- Carries the drive from a small gearmotor to a toy-sized wheel built of flat discs.
- Datum: shaft axis; distances outward from the robot's side wall.
- Shaft: plastic, 5.4 mm across, two flats 3.7 apart. It ends 6.5 mm from the wall, level with the wheel's inner face, and the flats reach all the way back to the wall.
- Wheel: held by two M3 screws, 18 mm each side of the axis, on a line parallel to the flats.
- Their nuts are knurled inserts, barrel 4 mm at the root and 5 long, flange 7 × 0.8 on the wall side. The barrels also locate the wheel.
- The flanges must clear the wall by at least 2 mm.
- A 2.2 mm tapping screw, through the wheel's inner disc into the shaft's end, keeps wheel and hub on the shaft.
- Torque 0.037 N m, reversing often; play would spoil straight driving.
- 1,000 a year, replaced singly in a school workshop; a mould isn't affordable.

With no mould to pay for, I cut the hub from 3 mm plywood by laser. It fills the last 3 mm of the shaft, and the insert flanges then stand 6.5 − 3 − 0.8 = 2.7 mm off the wall.

The question is whether wood can hold a flatted shaft. Each flat is 3.93 mm wide, so the peak pressure is 3 × 37 / (2 × 3 × 1.97²) = 4.8 MPa, well within what birch plywood bears. I cut the double-D hole 0.08 mm under the shaft's size. It pushes on by hand and has no backlash when the drive reverses.

The body is a 22 mm disc with two arms to the screws, blended with 10 mm radii. The arm ends are 10 mm wide, which leaves 3 mm of wood around each 4 mm insert hole. The knurl bites into that wood, so the nuts stay put while the wheel is screwed on.

The part in build123d (millimetres):

```python
"""Hub. The shaft's axis is z; z = 0 is the face toward the wall, 3.5 mm from it."""

from build123d import *

SHEET = 3
WHEEL_SCREW_R = 18
HUB_D = 22
HUB_TIP_D = 10
HUB_GRIP = 0.08  # tight on the shaft: a push by hand, and no backlash
WHEEL_NUT_BARREL = (4, 5)  # across, long
SHAFT_D = 5.4
SHAFT_AF = 3.7


def flatted(diameter, across):
    """A circle with two flats, which face along x."""
    with BuildSketch() as section:
        Circle(diameter / 2)
        Rectangle(across, diameter, mode=Mode.INTERSECT)
    return section.sketch


with BuildPart() as hub:
    with BuildSketch() as outline:
        Circle(HUB_D / 2)
        SlotCenterToCenter(2 * WHEEL_SCREW_R, HUB_TIP_D, rotation=90)
        fillet(outline.vertices().filter_by(lambda v: abs(v.Y) < HUB_D / 2), 10)
        add(flatted(SHAFT_D - HUB_GRIP, SHAFT_AF - HUB_GRIP), mode=Mode.SUBTRACT)
        with GridLocations(0, 2 * WHEEL_SCREW_R, 1, 2):
            Circle(WHEEL_NUT_BARREL[0] / 2, mode=Mode.SUBTRACT)
    extrude(amount=SHEET)

result = hub.part
```
